The two ABS half shells of a toy robot's right shoulder meet in a seam over the top. A dark trim piece is wanted to hide it.

- The datum is the shoulder axis at the seam, measured square to the arm's top. Along the middle, the front shell's surface passes through these points, to within 1 mm (height/distance ahead): 0/27.5, 11.5/26, 18.7/20, 22.3/9.5. From there the top is flat, to 9.5 mm behind the seam. At the seam the top is 16.5 mm wide: it reaches 7 mm from the middle toward the body, and 9.5 mm outward.
- The trim is fixed to the front shell only. The back shell must still pull off straight backward.
- It must hold under a 70 N pull and give no edge to catch a finger.
- No fasteners may show.
- Indoor use, drops from 850 mm.
- Quantity: 100,000 a year.

A thin strap that follows the shoulder crosses the seam with little plastic. It is 17.2 mm wide at its front end and narrows to 16.6 mm at the top for draft. Its middle lies 1.25 mm outward of the shoulder's, as the seam's does, so it covers all 16.5 mm of the seam. A strap 11 mm wide at the top would leave 5.5 mm of it bare.

It starts level with the shoulder axis in front, climbs over the top and stops 0.7 mm behind the seam. That end lies on the flat, which falls 1.2° toward the back as draft. Over 0.7 mm that is 0.015 mm, less than the 0.04 mm gap under the strap, so the back shell slides out from under it without lifting it. Carried past the flat, the strap would hook down over the back and lock the arm shut.

The strap is about 1.1 mm thick, and a finger could catch on a square step of that height. So its outer edges are bevelled all round, down to about 0.3 mm; at the front end the mould parts above the bevel. Its underside stands 0.04 mm off the shell to leave room for cement. The bond to the front shell covers more than 650 mm², so 70 N is about 0.1 MPa. That holds for a pull spread over the bond. The end behind the seam is free, which is why it is only 0.7 mm long: 70 N at its edge bends it to about 26 MPa, bevel included, and ABS yields at about 40 MPa. With a free end of 6.7 mm, 70 N would bend the 16.6 x 1.06 mm section to about 150 MPa, and that end would give way at 19 N. Dark ABS cements well to the ABS shell and needs no paint. It is moulded standing on its front end, so that the curve draws freely.

The model, in build123d:

```python
"""Right shoulder cap."""

import math
from bisect import bisect
from functools import cache
from itertools import accumulate
from build123d import *

def span(u0, u1, h0, h1):
    return [(u0, h0), (u1, h0), (u1, h1), (u0, h1)]


FRONT = 1
BACK = -1
DRAFT = math.tan(math.radians(1.2))  # of the ends of a body
LEAN = math.tan(math.radians(3))  # of the flats beside a seam
FAR = 50  # past every wall
PAULDRON = [(-21, (-14.5, 16.3), (22, 15, 6)), (-14, (-16.7, 17), (25.5, 17.5, 7)), (0, (-17, 16.8), (27.5, 18, 8)), (11.5, (-13.5, 16), (26, 18, 7)),
            (18.7, (-10.5, 14), (20, 13.5, 6)), (22.3, (-7, 9.5), (9.5, 5, 3))]  # the same in front and behind
PAULDRON_FORM = dict(edge=3, full=0.6, crown=0.01, step=2.4, blend=2)
CAP_WIDTH, CAP_THICK, CAP_END = 17.2, 1.1, 0
CAP_MIDDLE, CAP_DRAFT = 1.25, 0.7  # over the middle of the seam, and still wider than the seam at the top
CAP_BACK = 1  # 0.7 at the top, after draft: the free end stays short, and the back shell still comes off
CAP_EDGE, CAP_BEVEL = 0.35, 0.5  # height of the outer edges over the shoulder, and the slope of the bevels that rise from them


def outline(u0, u1, deep, flat0, bevel0, flat1, bevel1):
    """Corners of half a section: from the seam at u0 up a flat, along a bevel, over the crown and down to the seam at u1."""
    return [(u0, 0), (u0 + LEAN * flat0, flat0), (u0 + bevel0, deep), (u1 - bevel1, deep), (u1 - LEAN * flat1, flat1), (u1, 0)]


def inset(cage, wall, ends):
    """The cage of rows (z, corners) moved inward by a wall; ends: how far its bottom and its top move in."""
    moved = []
    for i, (z, corners) in enumerate(cage):
        sides = []
        for j, (a, b) in enumerate(zip(corners, corners[1:])):
            n = Vector(a[1] - b[1], b[0] - a[0]).normalized()
            reach = lambda c: n.dot(Vector(*c[j]) + Vector(*c[j + 1])) / 2
            slopes = [(reach(cage[k][1]) - reach(corners)) / (cage[k][0] - z) for k in (i - 1, i + 1) if 0 <= k < len(cage)]
            sides.append((n, reach(corners), slopes))
        tilts = [sum(slopes) / sum(math.hypot(1, s) for s in slopes) for _, _, slopes in sides]
        rise = ends[0] if i == 0 else -ends[1] if i == len(cage) - 1 else wall * (max(tilts) + min(tilts)) * 0.7
        lines = [(n, h + (min if wall > 0 else max)(s * rise - wall * math.hypot(1, s) for s in slopes)) for n, h, slopes in sides]
        lines = [(Vector(0, 1), 0), *lines, (Vector(0, 1), 0)]
        moved.append((z + rise, [((h * m.Y - g * n.Y) / n.cross(m).Z, (g * n.X - h * m.X) / n.cross(m).Z) for (n, h), (m, g) in zip(lines, lines[1:])]))
    return moved


def poles(corners, edge, full, crown):
    """Control points of a section: corners rounded over edge, bevels swelled by full (1: elliptic), the crown arched."""
    c = [Vector(*p) for p in corners]
    near = lambda a, b: a + (b - a) * min(edge / (b - a).length, 0.36)
    arch = lambda p: p + Vector(0, crown * (p.X - c[2].X) * (c[3].X - p.X) / (c[3].X - c[2].X) * 4)

    def bevel(flat, top):
        knee = Vector(flat.X + (top.X - flat.X) * 0.06, top.Y - (top.Y - flat.Y) * 0.06)
        return [near(a, b) * (1 - full) + (a + (knee - a) * 0.5) * full for a, b in ((flat, top), (top, flat))]

    return [c[0], near(c[1], c[0]), c[1], *bevel(c[1], c[2]), c[2], *map(arch, (near(c[2], c[3]), (c[2] + c[3]) / 2, near(c[3], c[2]))),
            c[3], *bevel(c[4], c[3])[::-1], c[4], near(c[4], c[5]), c[5]]


def lofted(rows, side, wall=0, ends=None, edge=2.5, full=0, crown=0, step=2.6, blend=1, lift=None):
    """Half a body on one side of its seam, through rows (height, u0, u1, deep, flat0, bevel0, flat1, bevel1).
    With a wall: the room inside it. The rows are evened to steps and blended, and both ends lean in by the draft.
    With a lift, a linear function of x and height: the surface is raised by it, upward and away from the seam."""
    cage = [(z, outline(*sizes)) for z, *sizes in rows]
    if wall:
        cage = inset(cage, wall, ends or (wall, wall))
    nets = [[Vector(p.X, p.Y, z) for p in poles(corners, max(edge - wall / 2, 1), full, crown)] for z, corners in cage]
    run = [0, *accumulate(math.hypot(b[0] - a[0], max(abs(b[1] - a[1]), abs(b[2] - a[2]))) for a, b in zip(rows, rows[1:]))]
    count, even = max(round(run[-1] / step), 4), []
    for k in range(count + 1):
        i = min(bisect(run, run[-1] * k / count), len(rows) - 1)
        t = (run[-1] * k / count - run[i - 1]) / (run[i] - run[i - 1])
        even.append([a + (b - a) * t for a, b in zip(nets[i - 1], nets[i])])
    for _ in range(blend):
        even = [even[0], *([(a + b * 4 + c) / 6 for a, b, c in zip(*three)] for three in zip(even, even[1:], even[2:])), even[-1]]
    sections, low, high = [], even[0][0].Z, even[-1][0].Z
    for net in even:
        tilt = DRAFT * (1 - 2 * (net[0].Z - low) / (high - low))
        if lift:
            net = [p + Vector(0, min(p.Y, 1), 1) * lift(p.X, p.Z) for p in net]  # what lies on the seam stays on it
        points = [Vector(p.X, p.Z + tilt * p.Y, side * p.Y) for p in net]
        curve = Edge.make_bspline(points, [0] * 3 + list(range(len(points) - 2)) + [len(points) - 3] * 3, 3)
        sections.append(Wire([curve, Edge.make_line(points[-1], points[0])]))
    return Solid.make_loft(sections)


def facing(rows, side, wall=0, **form):
    """A front or back half. Rows: height, half width or (x0, x1), front (deep, flat, bevel), back."""
    laid = [(z, *(wide if isinstance(wide, tuple) else (-wide, wide)), *(half := halves[0 if side == FRONT else -1]), *half[1:]) for z, wide, *halves in rows]
    return lofted(laid, side, wall, **form)


def grown(points, by):
    """A polygon with its sides moved out."""
    p = [Vector(*q[:2]) for q in points]
    turn = math.copysign(1, sum(a.cross(b).Z for a, b in zip(p, p[1:] + p[:1])))
    out = [Vector((b - a).Y, -(b - a).X).normalized() * turn for a, b in zip(p, p[1:] + p[:1])]
    return [(*tuple(c + (m + n) * (by / (1 + m.dot(n))))[:2], *q[2:]) for c, m, n, q in zip(p, out[-1:] + out, out, points)]


def profile(points, r=0):
    """A polygon as a face, its corners rounded by r, or by a corner's own third number."""
    with BuildSketch() as sketch:
        Polygon(*[q[:2] for q in points], align=None)
        for radius in {(*q, r)[2] for q in points} - {0}:
            spots = [Vector(*q[:2]) for q in points if (*q, r)[2] == radius]
            fillet([v for v in sketch.vertices() if any((Vector(v) - s).length < 1e-4 for s in spots)], radius)
    return sketch.face()


def prism(points, v0, v1, lean=0, r=0, plane=Plane.XY):
    """A polygon drawn from v0 to v1 along the plane's normal; its sides lean out by so many degrees."""
    first = plane.offset(v0) * profile(points, r)
    if not lean:
        return Solid.extrude(first, plane.z_dir * (v1 - v0))
    last = plane.offset(v1) * profile(grown(points, abs(v1 - v0) * math.tan(math.radians(lean))), r)
    return Solid.make_loft([first.outer_wire(), last.outer_wire()], ruled=True)


def join(*shapes):
    add(list(shapes))


def cut(*shapes):
    add(list(shapes), mode=Mode.SUBTRACT)


def cored(skin, core, proud=()):
    """A moulding: its outer body, less what the core forms, with what stands past the seam."""
    with BuildPart() as shell:
        add(skin)
        cut(core)
        if proud:
            join(*proud)
    return shell.part


def shoulder(by, lift=None):
    """Both halves of the shoulder, standing, with their surface moved out."""
    with BuildPart() as body:
        join(*[Rot(90, 0, 0) * facing(PAULDRON, side, -by, lift=lift, **PAULDRON_FORM) for side in (FRONT, BACK)])
    return body.part


@cache
def cap_form():
    """A strap over the top of the shoulder, which hides the seam; it is drawn standing on its front end."""
    half, top, slim = CAP_WIDTH / 2, PAULDRON[-1][0], math.tan(math.radians(CAP_DRAFT))
    ramps = [lambda x, h: CAP_BEVEL * (h - CAP_END), *(lambda x, h, way=way: CAP_BEVEL * (half + way * (x - CAP_MIDDLE) - h * slim) for way in (1, -1))]  # from the front end, and from each side
    bevels = [shoulder(CAP_EDGE, ramp) for ramp in ramps]
    with BuildPart() as strap:
        add(shoulder(CAP_THICK))
        add(prism(span(CAP_MIDDLE - half, CAP_MIDDLE + half, -FAR, CAP_BACK), CAP_END, FAR, -CAP_DRAFT), mode=Mode.INTERSECT)
        for bevel in bevels:
            add(bevel, mode=Mode.INTERSECT)
        cut(prism([(CAP_BACK + 2, top - 2), (CAP_BACK + 2, top + 2), (CAP_BACK - 2, top + 2)], -FAR, FAR, plane=Plane.YZ))  # bevels the end behind the seam
    return strap.part, shoulder(0.04)


def make_left_shoulder_cap():
    return cored(*cap_form())


part = make_left_shoulder_cap()
about = Plane.YZ

with BuildPart() as image:
    add(part)
    mirror(about=about, mode=Mode.REPLACE)

result = image.part
```
